This part carries the outer guide rail of a gantry on a welded box beam 6 m long and 340 mm wide, which may still be bowed by 4 mm after welding, stress relief and straightening; we need 40 a year. Measured outward from the beam's centreline, the 23 mm rail sits at 115 mm with M6 screws every 60 mm from 30 mm off each end, 6 mm locating pins centred at 129.5 mm touch its outer side every 600 mm from 300 mm, M4 cover screws sit at 163.5 mm every 500 mm from 250 mm, and two M8 end-stop screws sit at 62 mm, 11 and 31 mm from each end. The rail's face must lie 19.5 mm above the deck, the part has the room from 32 mm to the beam's edge at 170 mm, and two ball blocks load the rail with up to 4 kN.

A rail follows whatever it is screwed to, so the straight face has to be made after the beam is welded. I take S235 flat bar 25 mm thick, weld it on, and mill it to 19.5 mm once the beam is stress-relieved and straightened. The 5.5 mm of stock covers the 4 mm bow and leaves 1.5 mm. The beam's other seats are milled in the same holding, which keeps both rails parallel.

The bar is 120 mm wide and flush with the beam's edge. That puts the stop screws' centres 12 mm from its inner edge and the cover screws' centres 6.5 mm from its outer one. Rail and stop threads run right through; the M4 threads are blind, 9 mm deep. The pin holes are reamed to 5.98 mm so that the 6 mm pins press in. All holes are drilled in line after milling.

CAD program (build123d, mm):

```python
"""Outer seat, as milled. x points outward from the bar's middle, which lies 110 mm outward of the beam's centreline; y = 0 is at mid length, z = 0 on the deck."""

import math
from types import SimpleNamespace as Sizes
from build123d import *

BED = 6000
BEAM_W = 340
FACING = 5.5
SEAT_T = 25 - FACING
OUTER_SEAT_W = 120
WELD_BEVEL = 5  # for the inner rail's seat only; this one has no bevel
OUTER_SEAT_X = (BEAM_W - OUTER_SEAT_W) / 2
RAIL_X = 115
DATUM_PITCH = 600
COVER_SCREW_X = 163.5
COVER_L, COVER_PITCH = 1500, 500  # four lengths to a side
STOP_X = 62
STOP_SCREWS = (11, 31)
GUIDES = {
    15: Sizes(rail=(15, 15), block=(34, 61, 28), lift=4.3, holes=(26, 26), m=4, thread=5, recess=5.3),
    20: Sizes(rail=(20, 17.5), block=(44, 77, 30), lift=4.6, holes=(32, 36), m=5, thread=6, recess=8.5),
    25: Sizes(rail=(23, 22), block=(48, 84, 40), lift=5.5, holes=(35, 35), m=6, thread=8, recess=9),
    "25 low": Sizes(rail=(23, 18), block=(48, 83, 33), lift=7, holes=(35, 35), m=6, thread=9, recess=9),
}
LONG_GUIDE, RAIL_PITCH = "25 low", 60
DOWEL = (6, 16)
PITCH = {3: 0.5, 4: 0.7, 5: 0.8, 6: 1, 8: 1.25, 10: 1.5, 12: 1.75, 20: 2.5}
PRESS = 0.02
CUT = Mode.SUBTRACT
ON, UNDER = (Align.CENTER, Align.CENTER, Align.MIN), (Align.CENTER, Align.CENTER, Align.MAX)


def row(length, pitch):
    """Places at this pitch, centred on a length about 0."""
    count = round(length / pitch)
    return [(k - (count - 1) / 2) * pitch for k in range(count)]


def top(z, points=((0, 0),)):
    """Spots on a face; each spot's z axis points out of the face."""
    return [Pos(x, y, z) for x, y in points]


def recesses(spots, d, depth):
    with Locations(*spots):
        Cylinder(d / 2, depth, align=UNDER, mode=CUT)


HOLES = []  # the hole table of the piece that is being built, for its programs


def listed(spots, kind, d, depth, **more):
    HOLES.extend(Sizes(spot=spot, kind=kind, d=d, depth=depth, **more) for spot in spots)
    recesses(spots, d, depth)


def tapped(spots, m, depth, blind=False, pitch=None):
    pitch = pitch or PITCH[m]
    listed(spots, "tapped", m, depth, blind=blind, pitch=pitch)
    if blind:
        recesses(spots, round(m - pitch + 0.01, 1), depth + 3 * pitch)


def reamed(spots, d, depth, blind=False):
    listed(spots, "reamed", d, depth, blind=blind)


def dowel_holes(spots, dowel, depth, fit, blind=False):
    reamed(spots, dowel[0] + fit, depth, blind)


LONG_RAIL_YS = row(BED, RAIL_PITCH)
COVER_SCREW_YS = row(COVER_L, COVER_PITCH)
STOP_SCREW_YS = [end * (BED / 2 - y) for end in (-1, 1) for y in STOP_SCREWS]
DATUM_X = (GUIDES[25].rail[0] + DOWEL[0]) / 2
LONG_DATUMS = [(RAIL_X + DATUM_X - OUTER_SEAT_X, y) for y in row(BED, DATUM_PITCH)]
width = OUTER_SEAT_W
x = OUTER_SEAT_X

side = math.copysign(1, x)
with BuildPart() as seat:
    Box(width, BED, SEAT_T, align=ON)
    if side < 0:
        chamfer(seat.edges().filter_by(Axis.Y).group_by(Axis.X)[-1].sort_by(Axis.Z)[0], WELD_BEVEL)  # inner rail's seat only
    tapped(top(SEAT_T, [(side * RAIL_X - x, y) for y in LONG_RAIL_YS]), GUIDES[LONG_GUIDE].m, SEAT_T)
    tapped(top(SEAT_T, [(side * COVER_SCREW_X - x, at + y) for at in row(BED, COVER_L) for y in COVER_SCREW_YS]), 4, 9, blind=True)
    if side > 0:
        tapped(top(SEAT_T, [(STOP_X - x, y) for y in STOP_SCREW_YS]), 8, SEAT_T)
        dowel_holes(top(SEAT_T, LONG_DATUMS), DOWEL, SEAT_T, -PRESS)

result = seat.part
```
